- Passes a wrist reducer's torque to the swinging body beside it.
- Datum: the body's pad is z = 0; the reducer's axis is x = y = 0.
- Reducer output: face at z = 17, 56 mm across, with seven M6 threads and one 8 mm dowel evenly spaced on 42.
- The reducer's case stands still: 72 mm across up to z = 13, with screw heads up to z = 4, out to 90.5 mm across.
- Body: M6 threads at x = 78 and 102, y = ±12; 5 mm dowels at x = 76 and 104, standing 8 mm proud.
- All screws go in from outside and must not stand proud, since hoses pass by.
- Torque: 52 N·m rated, 107 N·m at peak, both ways.
- The strap also holds up this side of the body, which carries a 16 kg tool; a bearing holds up the far side.
- Zero gauge: two 5 mm pins enter from -y at x = 0, one in the reducer's housing at z = -18, the other 7 mm deep in the strap's rim at z = 20.5.
- 200 a year.

Hoses pass outside, so I want one smooth slab that also hoods the fixed screw heads. It is milled from 30 mm 6061-T6 plate, faced to 28 mm, to a taut outline round a 106 mm and a 48 mm circle, with a 2 mm chamfer on the outer edge. A 3 mm chamfer would run 0.1 mm into the recesses of the two outermost screws and leave sharp lips beside the hoses; 2 mm leaves 0.9 mm of flat face there.

A 97 mm pocket, 14 mm deep, clears the heads by 3 mm and the case by 1 mm. A further 3 mm step centres the output. That leaves an 11 mm web, with the screw heads sunk 6.5 mm into it.

At 10 kN a screw, the seven on the output hold 7 × 10,000 × 0.15 × 0.021 = 220 N·m by friction. The four on the body sit only 17 mm from their own centre and hold about 100 N·m, slightly below the peak. The two 5 mm dowels, 28 mm apart, make up the difference and fix the angle. They can also bear the body's weight, though the strap carries it to the reducer's axis, 90 mm from their middle. Even 1,000 N adds at most 1,000 × 0.09 = 90 N·m there, which makes 197 N·m with the peak. The screws hold 100 N·m of that; the other 97 N·m puts 97 / 0.028 = 3,460 N on each dowel, and its half of the weight 500 N more. That presses on the strap with 3,960 / (5 × 8) = 99 N/mm², where 6061-T6 yields at about 270, and loads the dowels in shear with 3,960 / 19.6 = 202 N/mm², where plain steel ones break at about 300.

The model, in build123d:

```python
"""Drive strap. Joins the output of reducer 5 to the tilting body, and hoods the reducer's flange; z = 0 lies on the body."""

import math
from collections import namedtuple
from build123d import *

CLEAR = {3: 3.4, 4: 4.5, 5: 5.5, 6: 6.6, 8: 9, 10: 11, 12: 13.5, 14: 15.5, 16: 17.5, 20: 22}
HEAD = {3: (5.5, 2.5), 4: (7, 3), 5: (8.5, 4), 6: (10, 5), 8: (13, 6), 10: (16, 8), 12: (18, 10), 14: (21, 12), 16: (24, 14), 20: (30, 17)}
LEAD = 0.5
SNUG = 0.02
MARK = (5, 7)  # each joint has a reamed hole in both its links; a gauge with two pins enters them only at the joint's zero
Bolts = namedtuple("Bolts", "pcd m n")
Reducer = namedtuple("Reducer", "out_d case_d flange_d length flange_from flange_to lip bore case_bolts out_bolts ratio dowel", defaults=[0])
R5 = Reducer(56, 72, 93, 40, 18, 28, 4, 26, Bolts(82, 5, 8), Bolts(42, 6, 8), 100, 8)  # a dowel takes the place of its first output screw
R5_OUT = 79
STRAP_FACE, STRAP_T, STRAP_R, STRAP_END = 62, 28, 53, (92, 24)
STRAP_SCREWS, STRAP_DOWELS = [(x, z) for x in (78, 102) for z in (-12, 12)], [(76, 0), (104, 0)]
WAYS = {"+X": (1, 0, 0), "-X": (-1, 0, 0), "+Y": (0, 1, 0), "-Y": (0, -1, 0), "+Z": (0, 0, 1), "-Z": (0, 0, -1)}


def facing(way, x=0, y=0, z=0):
    """A place at (x, y, z) whose own z points that way; its own x points up, or along x if it is upright."""
    return Plane((x, y, z), x_dir=(1, 0, 0) if way[1] == "Z" else (0, 0, 1), z_dir=WAYS[way]).location


def around(bolts, z=0):
    """The places of a bolt circle."""
    return [Rot(0, 0, (k + 0.5) * 360 / bolts.n) * Pos(bolts.pcd / 2, 0, z) for k in range(bolts.n)]


def outline(points, plane=Plane.XZ):
    """A closed sketch through (u, v) or (u, v, corner radius)."""
    with BuildSketch(plane) as sketch:
        with BuildLine():
            Polyline(*[p[:2] for p in points], close=True)
        make_face()
        for u, v, radius in (p for p in points if len(p) > 2):
            fillet(sketch.vertices().sort_by_distance((u, v, 0))[0], radius)
    return sketch.sketch


def round_body(points):
    """The solid of a half section (radius, z) about z."""
    with BuildPart() as part:
        revolve(outline(points), Axis.Z)
    return part.part


def rod(d, start, end, bore=0):
    return round_body([(bore / 2, start), (d / 2, start), (d / 2, end), (bore / 2, end)])


def hull(discs, plane=Plane.XY):
    """The taut outline round discs (u, v, radius), listed anticlockwise; one with a negative radius presses it in from outside."""
    ways = [math.atan2(b[1] - a[1], b[0] - a[0]) - math.acos((a[2] - b[2]) / math.dist(a[:2], b[:2])) for a, b in zip(discs, discs[1:] + discs[:1])]
    rim = lambda disc, angle: (disc[0] + disc[2] * math.cos(angle), disc[1] + disc[2] * math.sin(angle))
    with BuildSketch(plane) as sketch:
        with BuildLine():
            for k, disc in enumerate(discs):
                wrap = (ways[k] - ways[k - 1]) % math.tau - math.tau * (disc[2] < 0)
                ThreePointArc(rim(disc, ways[k - 1]), rim(disc, ways[k - 1] + wrap / 2), rim(disc, ways[k]))
                Line(rim(disc, ways[k]), rim(discs[(k + 1) % len(discs)], ways[k]))
        make_face()
    return sketch.sketch


def reamed(d, depth):
    add(rod(d, -depth, 0), mode=Mode.SUBTRACT)


def zero_mark():
    add(rod(MARK[0], -MARK[1], 0), mode=Mode.SUBTRACT)


def seat(d, depth):
    """A fitted bore with a lead-in."""
    add(round_body([(0, -depth), (d / 2, -depth), (d / 2, -LEAD), (d / 2 + LEAD, 0), (0, 0)]), mode=Mode.SUBTRACT)


def sunk(m, depth):
    """A clearance hole with a counterbore that hides a cap screw's head."""
    r, step = math.ceil(HEAD[m][0] + 1) / 2, m + 0.5
    add(round_body([(0, -depth), (CLEAR[m] / 2, -depth), (CLEAR[m] / 2, -step), (r, -step), (r, 0), (0, 0)]), mode=Mode.SUBTRACT)


floor = R5_OUT - STRAP_FACE
with BuildPart() as part:
    extrude(hull([(0, 0, STRAP_R), (STRAP_END[0], 0, STRAP_END[1])]), STRAP_T)
    chamfer(part.edges().group_by(Axis.Z)[-1], 2)  # stays clear of the outermost screws' recesses
    with Locations(facing("-Z")):
        seat(R5.flange_d + 4, floor - 3)
    with Locations(facing("-Z", z=floor - 3)):
        seat(R5.out_d, 3)
    dowel, *bolts = around(R5.out_bolts, STRAP_T)
    with Locations(dowel):
        reamed(R5.dowel + SNUG, STRAP_T - floor)
    with Locations(*bolts):
        sunk(R5.out_bolts.m, STRAP_T)
    with Locations(*[(x, y, STRAP_T) for x, y in STRAP_SCREWS]):
        sunk(6, STRAP_T)
    with Locations(*[facing("-Z", x, y) for x, y in STRAP_DOWELS]):
        reamed(5 + SNUG, 9)
    with Locations(facing("-Y", 0, -STRAP_R, floor + 3.5)):
        zero_mark()

result = part.part
```
